A 110 g toy drives itself over smooth indoor floors on two wheels, each carrying 0.3 N and pushing with about 0.2 N, so the tread must grip. The datum is the wheel's centre: the hard plastic hub is 22 mm in diameter and 7.7 mm wide, with a square-shouldered rib round its middle, 2 mm wide and 0.6 mm high; the axle is 12.5 mm above the floor and the wheel turns in a window 14.5 mm wide. The tread must stay on when a tester pulls at it with 90 N, and must carry 27.5 N when a child leans on the toy; 400,000 are needed a year.

Pushing 0.2 N on 0.3 N of load needs a friction of about 0.67, which hard plastic doesn't give on a smooth floor. TPE does, and it can be injection moulded in colour and stripped off a core with an undercut.

The tyre is a plain ring, moulded 25 mm outside to suit the axle's height and 7.5 mm wide, just inside the hub's edges. Its bore is moulded at 21.4 mm, so it is stretched 2.8 per cent on the 22 mm hub and holds without glue. The stretch lifts the axle by about 0.3 mm.

A groove in the bore, 2 mm wide and 0.6 mm deep, locks over the hub's rib. Its square shoulders give a sideways pull nothing to ride up on. Above the groove 1.2 mm of rubber remains. Whether this resists the full 90 N has to be tested.

The tread's edges are rounded by 0.6 mm.

CAD program (CadQuery, mm):

```python
"""Tyre. As moulded: it is stretched onto the hub."""

import cadquery as cq

TYRE_D, TYRE_WIDTH, TYRE_RADIUS = 25, 7.5, 0.6
TYRE_STRETCH = 0.6  # the bore is moulded this much under the hub
HUB_D = 22
BEAD_WIDTH, BEAD_HEIGHT = 2, 0.6  # square-shouldered, so that the tyre can't ride up it


def bead_section(radius):
    """The middle of the hub's rim as (radius, z): a square bead that locks in a groove of the tyre."""
    return [(radius, -BEAD_WIDTH / 2), (radius + BEAD_HEIGHT, -BEAD_WIDTH / 2), (radius + BEAD_HEIGHT, BEAD_WIDTH / 2), (radius, BEAD_WIDTH / 2)]


bore, side = (HUB_D - TYRE_STRETCH) / 2, TYRE_WIDTH / 2
tyre = (
    cq.Workplane("XZ")
    .polyline([(bore, -side), *bead_section(bore), (bore, side), (TYRE_D / 2, side), (TYRE_D / 2, -side)])
    .close()
    .revolve(360, (0, 0, 0), (0, 1, 0))
    .edges("%CIRCLE")
    .edges(cq.selectors.RadiusNthSelector(-1))
    .fillet(TYRE_RADIUS)
)

result = tyre
```
